At each rear corner of a fighting robot, a motor plate, a side rail and the lid have to be tied together. Take x outward from the motor plate's outer face, y rearward from the fastening line, z from the ground.

- Motor plate: 3 mm thick, with a hole for a 3.5 × 13 mm screw at z 22 and a plain 4.3 mm hole at z 12, both at y 0.
- Rail: inner face at x 21.3; a 3.5 × 19 mm screw enters at y 0, z 12, reaching 9.5 mm past that face.
- Lid: 1.5 mm thick, underside at z 35; a countersunk M3 × 8 screw comes down at x 16, y 0, its head reaching 0.4 mm below the lid, and is undone between matches.
- Floor plate top: z 4.5.
- Free length: the rear wheel ends at y -17, the rear wall starts at y 7.
- It sees side blows and shock, indoors.

Make two a year.

Three screws arrive from three sides at different heights. Printed nylon gives all their holes and a locating peg in one tough piece, without tooling for a pair.

The block fills the 21.3 mm between plate and rail and the full height from floor to lid. It is 10 mm long, well inside the space between wheel and wall.

The two side pilots are each 11.5 mm deep. Together they are longer than the block is wide, so they would meet if they shared an axis. One at z 22 and one at z 12 keeps them apart.

Opposite the rail's screw, a 4 mm peg enters the motor plate. With the plate's screw 10 mm above it, the block cannot turn.

The lid's screw is undone often, so it gets a brass insert in a 4 mm hole, with at least 3 mm of nylon towards plate and rail. The insert is set 0.5 mm below the top, clear of the screw's head. Beside it, the top is cut away 11 mm wide and 8 mm deep.

The part in CadQuery (millimetres):

```python
"""Corner block. Ties rail, motor plate and lid together; the face toward the motor plate lies on x = 0."""

import cadquery as cq

PILOT_35 = 2.7
PILOT_DEPTH = 11.5
INSERT_D = 4
INSERT_DEPTH = 8
LEAD_IN = 0.4  # chamfer at the mouths of the side pilots and on the peg's end
WIDTH = 184
RAIL_T = 12.7  # 1/2 in polyethylene sheet
RAIL_X = WIDTH / 2 - RAIL_T  # inner face
GROUND_GAP = 3
FLOOR_T, LID_T = 1.5, 1.5
FLOOR_TOP = GROUND_GAP + FLOOR_T
RAIL_H = 32
TOP = FLOOR_TOP + RAIL_H
LID_Z = TOP - LID_T
INNER_H = LID_Z - FLOOR_TOP
PLATE_X, PLATE_T = 55, 3  # inner face of a motor plate
PLATE_OUT = PLATE_X + PLATE_T
SPACER_L = RAIL_X - PLATE_OUT
CORNER_L = 10
CORNER_RAIL_Z, CORNER_PLATE_Z, CORNER_LID_X = 12, 22, 74
CORNER_STEP, CORNER_PEG_D, CORNER_PEG_L = (11, 8), 4, 2.5  # its peg enters the motor plate


def pin(d, length, lead_in=LEAD_IN):
    """Hangs from z = 0, with a lead-in at its end."""
    return cq.Workplane("XY").circle(d / 2).extrude(-length).faces("<Z").chamfer(lead_in)


peg = (
    pin(CORNER_PEG_D, CORNER_PEG_L)
    .rotate((0, 0, 0), (0, 1, 0), 90)
    .translate((0, 0, CORNER_RAIL_Z))
)
step = cq.Workplane("XY", origin=(0, 0, LID_Z - CORNER_STEP[1])).box(
    CORNER_STEP[0], CORNER_L, CORNER_STEP[1], centered=(False, True, False)
)
block = (
    cq.Workplane("XY", origin=(0, 0, FLOOR_TOP))
    .box(SPACER_L, CORNER_L, INNER_H, centered=(False, True, False))
    .cut(step)
    .faces("<X")
    .workplane(origin=(0, 0, CORNER_PLATE_Z))
    .cskHole(PILOT_35, PILOT_35 + 2 * LEAD_IN, 90, depth=PILOT_DEPTH)
    .faces(">X")
    .workplane(origin=(SPACER_L, 0, CORNER_RAIL_Z))
    .cskHole(PILOT_35, PILOT_35 + 2 * LEAD_IN, 90, depth=PILOT_DEPTH)
    .union(peg)
    .faces(">Z")
    .workplane(origin=(CORNER_LID_X - PLATE_OUT, 0, LID_Z))
    .hole(INSERT_D, INSERT_DEPTH)
)

result = block
```
